A lift mast stands on the base plate of a driverless carrier and carries its load overhung to one side. Its foot joins mast, base and the lower bearing of the lifting screw. Datum: screw axis; the load hangs toward −y.

- Two mast posts, 40 × 60 mm, stand on it at x ±90, from y −5.5 to 54.5. Their lower ends lie 10 mm above the base plate.
- The base plate has M6 threads at x ±132, y 23 and x ±85, y 87.
- The bearing housing, 56 mm in diameter, stands on top. Four M5 screws from below hold it, on a 44 mm circle at 45°. It must shift 1 mm all round for alignment. The screws are tightened before the mast is set on the base plate, which has 14 mm holes for their heads and washers. The bearing is open below: its inner ring, about 20 mm across, turns 0.5 mm above the foot and must not rub on it.
- A 30 mm rubber buffer stands at x 0, y −47.7.
- Cables pass at x ±154.
- Load: 1.3 kN down and 330 N·m tipping toward −y; during handover also 210 N·m toward either side.
- Indoor use; 60 a year.

Tipping decides this plate. It turns about its front edge, so I put that edge as far forward as the buffer allows: y −30, with 2.7 mm to spare. The rear screws then have a lever of 117 mm and the front ones 53 mm. Without help from the mast's head, a rear screw pulls 330,000/(2 × (117² + 53²)/117) = 1.2 kN. Handover adds about 0.4 kN, still easy for M6.

That pull acts 32.5 mm behind the post. Over some 60 mm of 10 mm plate it gives about 50 MPa. S235 is enough, and it welds to the posts.

The outline is 296 mm wide and 133 mm deep, with the rear corners cut off, and stays between the cables. A laser cuts it with all its holes in one go.

The four bearing holes are 7 mm for M5 screws, which gives the 1 mm of shift. The housing is tightened only after the screw has found its line.

The part in CadQuery (millimetres):

```python
"""Mast foot. The origin is on the screw axis, at the underside; FOOT_SCREWS and SCREW_Y count y from the middle of the carrier."""

import math
import cadquery as cq

MAST_PLATE_T = 10
FOOT_SCREWS = ((132, 298), (-132, 298), (85, 362), (-85, 362))
SCREW_Y = 275
ALIGN_HOLE = 7  # for M5: each bearing of the screw floats 1 mm all round, and is tightened with the nut run up to it
FOOT_CIRCLE = 44
BLOCK_MOUTH = 24
CLEARANCE = {3: 3.4, 4: 4.5, 5: 5.5, 6: 6.6, 8: 9}

t = MAST_PLATE_T
corners = [(-148, -30), (148, -30), (148, 50), (100, 103), (-100, 103), (-148, 50)]
pitch = FOOT_CIRCLE / math.sqrt(2)

foot = (
    cq.Workplane("XY")
    .polyline(corners)
    .close()
    .extrude(t)
    .edges("|Z")
    .fillet(8)
    .faces(">Z")
    .workplane(origin=(0, 0, t))
    .pushPoints([(x, y - SCREW_Y) for x, y in FOOT_SCREWS])
    .hole(CLEARANCE[6])
    .pushPoints([(0, 0)])
    .hole(BLOCK_MOUTH)
    .rarray(pitch, pitch, 2, 2)
    .hole(ALIGN_HOLE)
)

result = foot
```
